Live spring arms at 250 V AC hang in front of the steel armature of a plug-in relay, and this part must help keep them apart at a 2,000 V test, in a warm housing beside the coil; 500,000 are needed a year. It rides with the armature in a 0.4 mm space between it and the plastic carrier, which two bosses of 2.9 mm diameter bridge, 3.3 mm to each side of the middle and 5.2 mm below the hinge edge. From that edge the armature reaches 14 mm down and is 14 mm wide, the arms come within 1.5 mm of its plane at 15.6 mm down, the carrier's wings stand 15.9 mm apart, its ears end level with the edge, and fixed partitions begin 15.8 mm down.

Without a barrier, air alone would part the arms from the armature's lower edge, over about 1.6 mm. A plain sheet that overhangs the iron makes that path longer at little cost in space.

I blank it from 0.4 mm aramid paper with a hardened punch and die. A steel-rule die, good to about 0.2 mm, wouldn't hold the 0.1 mm that the sheet has at each wing, or the 0.05 mm round each boss. The paper stands the coil's warmth and fills the space behind the carrier.

The sheet is 15.7 mm wide, so it fits between the wings with 0.1 mm on each side and overhangs the armature by 0.85 mm. It ends 15.6 mm below the hinge, 1.6 mm past the iron and 0.2 mm above the partitions. The shortest way round its lower edge is then 1.1 + 0.4 + 1.6 = 3.1 mm. Round its sides it is less: where the outer arms leave the carrier, they stand 1.5 mm in front of the sheet and almost level with its side edges, which makes 1.5 + 0.4 + 0.85 = 2.75 mm.

Two 3 mm holes pass the carrier's bosses. These bear on the armature themselves, so the joint doesn't depend on paper that could creep. The corners are rounded by 0.5 mm.

CAD program (build123d, mm):

```python
"""Insulating sheet. Parts the arms from the armature"""

from build123d import *

ARMATURE_T = 1.2
SHEET_T = 0.4
STUDS = [(-3.3, -5.2), (3.3, -5.2)]
SHEET_HOLE = 3


def mirrored(half):
    """The corners (u, v, radius) of an outline that is symmetric about u = 0."""
    return half + [(-u, v, r) for u, v, r in reversed(half)]


def outline(corners):
    """A face from its corners (u, v, radius)."""
    with BuildSketch() as face:
        Polygon(*[(u, v) for u, v, _ in corners], align=None)
        for u, v, radius in corners:
            if radius:
                fillet(face.vertices().sort_by_distance((u, v, 0))[0], radius)
    return face.sketch


SHEET_OUTLINE = mirrored([(7.85, -15.6, 0.5), (7.85, -0.1, 0.5)])

with BuildPart() as sheet:
    with BuildSketch(Plane.YZ.offset(ARMATURE_T)):
        add(outline(SHEET_OUTLINE))
        with Locations(*STUDS):
            Circle(SHEET_HOLE / 2, mode=Mode.SUBTRACT)
    extrude(amount=SHEET_T)

result = sheet.part
```
